- It holds the outer ring of a servo motor's rear bearing in its seat, against 100 N of forward pull on the shaft.
- Datum: the bearing's front face, z = 0, plus forward.
- Bearing: outer ring 35 mm outside, its face about 29 mm inside. The inner ring, 21.4 mm across, turns and must stay free.
- The casting round the bearing ends at z = −0.3.
- Three M3 screws come from behind, 120° apart on a 21.5 mm radius. Their tips end at z = 4, and no tool reaches the front side once the motor is closed.
- A 23 mm shaft neck turns ahead of the bearing.
- In service the plate leaves with the rotor, hanging loose on that neck, through a 51 mm stator bore.
- 6,000 a year, in dry air inside the motor.

With no access from the front, the plate itself has to be the nut. It is a flat ring of DC01, blanked in a compound die, with three M3 holes drilled and tapped in a jig, then zinc plated.

At 3 mm thick it gives six turns of M3 thread, and the screw tips stand 1 mm through. Since the casting lies 0.3 mm lower than the bearing, the plate presses on the outer ring alone.

The bore is 24.2 mm. That clears the turning neck by 0.6 mm and the inner ring's rim by 1.4 mm, and still covers the whole face of the outer ring.

The outside is fixed by the way out. Loose on the neck, the plate can hang 0.6 mm off centre, so a 49.5 mm plate reaches 24.75 + 0.6 = 25.35 mm from the axis. The stator bore allows 25.5 mm. That still leaves 1.75 mm of metal outside the threads.

The model, in build123d:

```python
"""Clamp plate."""

import math
from build123d import *

BOSS_CIRCLE_R = 21.5
CLAMP_ANGLE = 90
CLAMP_D = 49.5
CLAMP_BORE = 24.2
CLAMP_T = 3


def polar(radius, degrees):
    return radius * math.cos(math.radians(degrees)), radius * math.sin(math.radians(degrees))


CLAMP_SCREWS = [polar(BOSS_CIRCLE_R, CLAMP_ANGLE + 120 * k) for k in range(3)]

with BuildPart() as plate:
    with BuildSketch():
        Circle(CLAMP_D / 2)
        Circle(CLAMP_BORE / 2, mode=Mode.SUBTRACT)
    extrude(amount=CLAMP_T)
    with Locations(*CLAMP_SCREWS):
        Hole(3 / 2)  # M3

result = plate.part
```
